A swinging arm turns on a column and leans on it, lower down, with two rollers. This part joins the rollers' plate to the arm's beam.

Take the column's axis as zero, x outward along the beam, and heights from the floor. The beam is 76.2 mm wide, with its underside at 1,925.7 mm. The rollers' plate has its top at 1,585 mm. The part's own axis is at x = 152 mm. A 50.8 mm square brace comes down to its outer face at 24° from level, its axis meeting that face at about 1,625 mm.

The rollers' middle is at 1,600 mm. Together they push with up to 13 kN each, 45° to either side of x, and sometimes one pushes alone, with up to 16 kN. All of it is welded and painted. We build 200 a year.

With both rollers loaded, 2 × 13 × cos 45° = 18.4 kN pushes outward. The brace meets the part almost at the rollers' height and takes that. Alone, this piece would see 18.4 kN × 0.325 m = 6 kN·m, or about 300 MPa.

The brace does little sideways. One roller alone pushes 11.3 kN across the arm, which is 3.7 kN·m at the beam. So the section's long side lies across: S355 hollow section of 76.2 × 50.8 × 6.35 mm, with about 145 MPa in that direction. Its 76.2 mm also matches the beam's width, so their sides line up. The beam's corners are rounded to 9.5 mm, though, which leaves a gap of 0.5 to 9.5 mm over this piece's two side walls. A plain fillet can't join them: there the weld must fill the gap across the whole wall, flush with the sides.

It is sawn square at both ends to 340.7 mm. A 4 mm hole at mid-length vents it, because welding shuts both ends.

The model, in OpenSCAD:

```openscad
// Drop tube.
//
// Here x runs down from the tube's top end, under the beam, and z points outward along the beam.

$fn = 96;

HEAVY_WALL = 6.35;
CORNER = 1.5;  // the hollow section's outer corner radius, in walls
VENT = 4;  // hole in each tube that is welded shut
BEAM_W = 76.2;
BEAM_H = 114.3;
BEAM_TOP = 2040;
BEAM_UNDER = BEAM_TOP - BEAM_H;
TUBE = 50.8;  // the square brace's side, and this tube's short side
YOKE_TOP = 1585;
DROP_L = BEAM_UNDER - YOKE_TOP;

module rounded_rectangle(w, h, r) {
    offset(r = r)
        square([w - 2 * r, h - 2 * r], center = true);
}

module hollow_section(w, h, wall) {
    difference() {
        rounded_rectangle(w, h, CORNER * wall);
        rounded_rectangle(w - 2 * wall, h - 2 * wall, (CORNER - 1) * wall);
    }
}

// The vent, in the side toward the column.
module vent(x, height) {
    translate([x, 0, -height / 2])
        cylinder(h = 3 * HEAVY_WALL, d = VENT, center = true);
}

difference() {
    rotate([90, 0, 90])
        linear_extrude(height = DROP_L)
            hollow_section(BEAM_W, TUBE, HEAVY_WALL);
    vent(DROP_L / 2, TUBE);
}
```
